- Turning part of a direct-drive gimbal joint, used for pan and for tilt.
- Datum: output face, z into the joint, mm.
- Driven plate, 2 or 5 thick, against the face: 16.2 centre hole, four M3 clearance holes on a 23 circle at 45°. On tilt a cover with a 30.2 bore is also bonded round the shaft's end.
- Two bearings, 17 bore, from z 5.2 to 16 with a 0.8 shim between; the inner rings are pressed on.
- Motor rotor and encoder ring, bores 17.04 and 17.05, stacked up to z 28, then a lock nut M17 x 1, 5 thick.
- Fixed housing: begins at z 4.4 with a 24 bore.
- Through the middle: a slip ring 12.5 across and 24 long (pan), or a 3 mm lead (tilt).
- Peak torque 0.2 N m; 24 N on landing.
- 200 a year, used outdoors.

The 12.5 mm slip ring inside and the 17 mm bearings outside leave only a thin tube. It is turned from 7075-T6; steel would weigh nearly three times as much.

The bore is 12.6 mm. The journal is 17.01 mm, a light press for the inner rings, and journal, shoulder, thread and bore are cut in one chucking so that they run true. The thinnest place is the thread relief, 15.5 mm across, with 1.45 mm of wall. Its 64 mm² carry 24 N without effort.

Everything is stacked against a 19.5 mm shoulder at z 5.2 and clamped by the nut. The thread runs from z 29.2 to 34, and the relief starts at z 27, inside the encoder ring, so the nut can tighten fully.

The output flange is 30 mm wide and 4 mm thick, with four M3 threads. It overlaps the housing's 24 mm bore at a distance of 0.4 mm and so shields the bearings. A 15.9 mm spigot, 1.5 mm long, centres the driven plate.

The model, in build123d:

```python
"""Joint shaft."""

import math
from build123d import *

BEARING_BORE = 17
BEARING_Z = 5.2
JOURNAL_D = BEARING_BORE + 0.01
OUTPUT_D, OUTPUT_T, OUTPUT_PCD, OUTPUT_PILOT, SHAFT_SHOULDER_D, SHAFT_BORE, SHAFT_END, SHAFT_RELIEF = 30, 4, 23, 16, 19.5, 12.6, 34, (27, 29.2)
UP = (Align.CENTER, Align.CENTER, Align.MIN)


def polar(radius, angle):
    return radius * math.cos(math.radians(angle)), radius * math.sin(math.radians(angle))


def circle_points(diameter, count, start=0):
    return [polar(diameter / 2, start + 360 * k / count) for k in range(count)]


def turned(profile, axis=Axis.Z):
    """A solid of revolution from (radius, position along the axis) points."""
    with BuildPart() as body:
        with BuildSketch(Plane.XZ if axis == Axis.Z else Plane.XY):
            Polygon(*(profile if axis == Axis.Z else [(along, r) for r, along in profile]), align=None)
        revolve(axis=axis)
    return body.part


OUTPUT_HOLES = circle_points(OUTPUT_PCD, 4, 45)

journal, crest, pilot = JOURNAL_D / 2, BEARING_BORE / 2, (OUTPUT_PILOT - 0.1) / 2
with BuildPart() as shaft:
    add(turned([(SHAFT_BORE / 2, -1.5), (pilot - 0.3, -1.5), (pilot, -1.2), (pilot, 0), (OUTPUT_D / 2, 0), (OUTPUT_D / 2, OUTPUT_T), (SHAFT_SHOULDER_D / 2, OUTPUT_T), (SHAFT_SHOULDER_D / 2, BEARING_Z),
                (journal, BEARING_Z), (journal, SHAFT_RELIEF[0]), (crest - 0.75, SHAFT_RELIEF[0]), (crest - 0.75, SHAFT_RELIEF[1]), (crest, SHAFT_RELIEF[1]),
                (crest, SHAFT_END - 0.7), (crest - 0.7, SHAFT_END), (SHAFT_BORE / 2, SHAFT_END)]))
    with Locations(OUTPUT_HOLES):
        Cylinder(1.5, OUTPUT_T, align=UP, mode=Mode.SUBTRACT)

result = shaft.part
```
